A robot's head stands on this part and turns with it, 45 degrees each way. Depths are measured down from the seat of the head's steel yoke. The yoke is 3 mm thick, has a 20.2 mm centre hole and four M4 screws on a 33 mm circle. Two bearings, 25 mm bore and 7 wide, have their upper faces at 85 and 118 mm. Their housing ends at 80 mm, and the lugs of its retaining ring leave a 28 mm circle above the upper bearing. A gear with a 25 mm bore fills 125 to 154 mm; its M4 set screw at 148 mm, 10 degrees anticlockwise of a yoke screw seen from above, passes on up to 2.4 N m from the motor. The gear also carries the pin of the turn's end stop, so a push on the head's edge, 170 mm out, reaches the set screw too. A plastic shroud fits round the post with a 44.5 mm bore; its 2 mm lip, with a 40.3 mm hole, is trapped under the yoke. Cables of 5, 4, 3 and 2 mm run through the middle. Someone may push the head with 75 N, up to 210 mm above the seat. The post above the housing is visible. 3,000 a year.

Bearing seats and yoke pilot must share one axis, so I turn the whole neck from 6061-T6 bar, 162 mm long, with a 16 mm bore for the cables. Both mouths of the bore are rounded to 1 mm, because the cables would chafe on sharp edges as the head turns.

The 25 mm journal carries both bearings and the gear. At its upper end the push gives 75 × 295 = 22,100 N mm; with the bore, the section modulus is 1,277 mm³, so the stress is about 17 MPa. A 27 mm shoulder rests on the upper bearing and turns inside the 28 mm circle of the ring's lugs.

Above the housing the neck widens to a 44 mm post, wide enough for the yoke's screws, with a 2 mm rebate for the shroud's lip. A 20 mm pilot centres the yoke.

The gear's set screw stands in a milled slot, 2.5 mm deep, and works as a key. That leaves 2 mm of wall. At the end stop, a push on the head's edge gives 75 × 170 = 12,750 N mm, or about 1,130 N on the screw at 11.25 mm from the axis. That is 130 MPa of shear in the M4 thread, which the screw bears. The slot does not: the screw is round and the slot's side flat, so they meet only along a line, far over the alloy's yield of 240 MPa. The thread would dig in until some 1.6 mm² carry the push at three times the yield. That is about 0.2 mm deep, and gives the head's edge some 3 mm of play. The screw must have a smooth dog point, 2.5 mm thick and 2 mm long, and the slot must be 2.6 mm wide and 2 mm deep. The point then takes about 230 MPa of shear, and dents the slot by less than 0.1 mm. The model still has the slot 4.2 mm wide and 2.5 mm deep. A groove below the gear takes a circlip. The post is painted black.

CAD program (build123d, mm):

```python
"""Neck tube. z = 0 at the yoke's seat, and z points up; the constants above 1000 are heights over the floor, where the seat lies at NECK_TOP."""

import math
from build123d import *

X = Vector(1, 0, 0)
Z = Vector(0, 0, 1)
NOD_Z = 1234
YOKE_T = 3
YOKE_DROP = 40
REBATE = (40, 2)  # in the top of the neck, for the shroud's lip
POST_D, NECK_BORE, NECK_FOOT, NECK_CIRCLE, NECK_PILOT = 44, 16, 1032, 33, 20
NECK_TOP = NOD_Z - YOKE_DROP - YOKE_T
NECK_BEARING = (25, 37, 7)  # 6805
BEARING_Z = (1066, 1099)
HOUSING_TOP = 1111
GEAR_HUB_Z = 1037
GEAR_SET_Z = 1043
GEAR_SET_ANGLE = 55
KEYWAY = (8, 4.2, 2.5)  # in the neck, for the gear's set screw: long, wide, deep
NECK_TAP = 10
SHOULDER_D = 27
MOUTH_R = 1  # rounds both mouths of the bore, so that the cables don't chafe


def polar(r, angles):
    return [(r * math.cos(math.radians(a)), r * math.sin(math.radians(a))) for a in angles]


YOKE_BOLTS = polar(NECK_CIRCLE / 2, (45, 135, 225, 315))


def outline(points, radius=0.0):
    """A polygon with rounded corners; a point's third figure is its own radius."""
    with BuildSketch() as sketch:
        add(Face(Wire.make_polygon([p[:2] for p in (points if sum(a[0] * b[1] - b[0] * a[1] for a, b in zip(points, points[1:] + points[:1])) > 0 else points[::-1])])))
        for p in points:
            if r := (p[2] if len(p) > 2 else radius):
                fillet(sketch.vertices().sort_by_distance((*p[:2], 0))[0], r)
    return sketch.sketch


def peg(at, way, d, length, draft=0.0):
    plane = Plane(at, z_dir=way)
    if not draft:
        return Solid.make_cylinder(d / 2, length, plane)
    return Solid.make_cone(d / 2, d / 2 + length * math.tan(math.radians(draft)), length, plane)


def holes(points, way, d, length):
    return [peg(p, way, d, length) for p in points]


def turned(profile):
    """A half section (radius, z) revolved about z."""
    with BuildPart() as part:
        with BuildSketch(Plane.XZ):
            add(outline(profile))
        revolve(axis=Axis.Z)
    return part.part


def level(points, z):
    return [(x, y, z) for x, y in points]


def chamfered(profile):
    """A point's third figure is the size of its chamfer."""
    points = []
    for before, p, after in zip(profile[-1:] + profile[:-1], profile, profile[1:] + profile[:1]):
        here = Vector(p[:2])
        ends = [here + (Vector(q[:2]) - here).normalized() * p[2] for q in (before, after)] if len(p) > 2 else [here]
        points += [(round(e.X, 3), round(e.Y, 3)) for e in ends]
    return points


def neck_section():
    """z = 0 under the yoke. Journal for two 6805; groove for a DIN 471 circlip 25 x 1.2."""
    r, foot, clip = NECK_BEARING[0] / 2, NECK_FOOT - NECK_TOP, GEAR_HUB_Z - NECK_TOP
    seat, post = BEARING_Z[1] + NECK_BEARING[2] - NECK_TOP, HOUSING_TOP + 2 - NECK_TOP
    return chamfered([(NECK_BORE / 2, foot), (r, foot, 0.8), (r, clip - 1.3), (11.95, clip - 1.3), (11.95, clip), (r, clip), (r, seat), (SHOULDER_D / 2, seat), (SHOULDER_D / 2, post),
                      (POST_D / 2, post, 1), (POST_D / 2, -REBATE[1], 0.5), (REBATE[0] / 2, -REBATE[1]), (REBATE[0] / 2, 0, 0.3), (NECK_PILOT / 2, 0), (NECK_PILOT / 2, YOKE_T, 0.5), (NECK_BORE / 2, YOKE_T)])


with BuildPart() as neck:
    add(turned(neck_section()))
    fillet(neck.edges().filter_by(GeomType.CIRCLE).group_by(SortBy.RADIUS)[0], MOUTH_R)  # the bore's mouths are the smallest circles
    add([Rot(0, 0, -GEAR_SET_ANGLE) * hole for hole in holes(level(YOKE_BOLTS, 0), -Z, 4, NECK_TAP)], mode=Mode.SUBTRACT)
    with BuildSketch(Plane((NECK_BEARING[0] / 2, 0, GEAR_SET_Z - NECK_TOP), Z, X)):  # the gear's set screw stands in it as a key
        SlotOverall(*KEYWAY[:2])
    extrude(amount=-KEYWAY[2], mode=Mode.SUBTRACT)

result = neck.part
```
